- The rising end of a dredging robot's tail arm. It holds the tether's pull eye and the clamp for its hoses.
- Datum: the knee, where the two centre lines meet. The arm is a 35 mm square tube, mitred; this piece rises from it at 33°.
- Eye plate: 8 mm thick, upright, with a tongue 47 mm high and 40 mm long. The tongue ends where the eye begins, 185 mm from the knee.
- Hose clamp: two 6 mm saddles, welded on top at 71 and 119 mm.
- Load: the dead robot hauled out with 3.4 kN, parallel to the arm, acting 230 mm from the knee.
- Always wet, never painted.
- 30 a year.

The pull runs at 33° to this leg, so it both stretches and bends it. Across the leg it is 3,400 × sin 33° = 1,850 N, which makes 425 N·m at the knee. A 35 mm square tube with 4 mm walls has a section modulus of 4,300 mm³: 99 MPa of bending and 6 MPa of tension, about half of what 304 takes before it yields. The same outside size as the arm lets the mitre, 16.5° on each tube, meet all round.

Sawn tube needs only two cuts and a slot. The slot is 8.5 mm wide and 40 mm deep, through the upper and lower walls at the free end. The eye's tongue slides in and stands 6 mm proud above and below. Hot-rolled 8 mm plate can be some 0.3 mm thicker: it wouldn't enter a slot of 8.1 mm, and in this one it still has 0.2 mm of play. The extra width adds less than 1 MPa at the slot's root. The proud tongue gives four fillet welds of 40 mm, with no weld in plain tension at the tube's end.

At the slot's root the bending has dropped to 157 N·m, about 47 MPa in the cut section. The slot ends 23 mm clear of the nearer saddle.

CAD program (build123d, mm):

```python
"""Tail leg. Drawn standing: z runs along it from the knee, and +y is its upper side."""

from math import cos, radians, sin
from build123d import *

HIGH = (Align.CENTER, Align.CENTER, Align.MAX)
TAIL_TUBE = 35
TAIL_WALL = 4
TAIL_RISE = 33
TAIL_LEG = 185
EYE_T, EYE_TONGUE, EYE_PLAY = 8, (47, 40), 0.5  # the eye's tongue lies in a slot through the leg, with four fillets of its length; the play admits hot-rolled plate 0.3 over size


def polar(r, angle, centre=(0, 0)):
    return centre[0] + r * cos(radians(angle)), centre[1] + r * sin(radians(angle))


def box_tube(w, h, wall, length):
    with BuildPart() as tube:
        with BuildSketch():
            RectangleRounded(w, h, wall + 1)
            RectangleRounded(w - 2 * wall, h - 2 * wall, 1, mode=Mode.SUBTRACT)
        extrude(amount=length)
    return tube.part


def tail_tube(length):
    """Mitred at z = 0, where it meets the arm."""
    with BuildPart() as tube:
        with Locations((0, 0, -20)):
            add(box_tube(TAIL_TUBE, TAIL_TUBE, TAIL_WALL, length + 20))
        split(bisect_by=Plane((0, 0, 0), z_dir=(0, *polar(1, 90 + TAIL_RISE / 2))))
    return tube.part


with BuildPart() as leg:
    add(tail_tube(TAIL_LEG))
    with Locations((0, 0, TAIL_LEG)):
        Box(EYE_T + EYE_PLAY, 2 * TAIL_TUBE, EYE_TONGUE[1], align=HIGH, mode=Mode.SUBTRACT)

result = leg.part
```
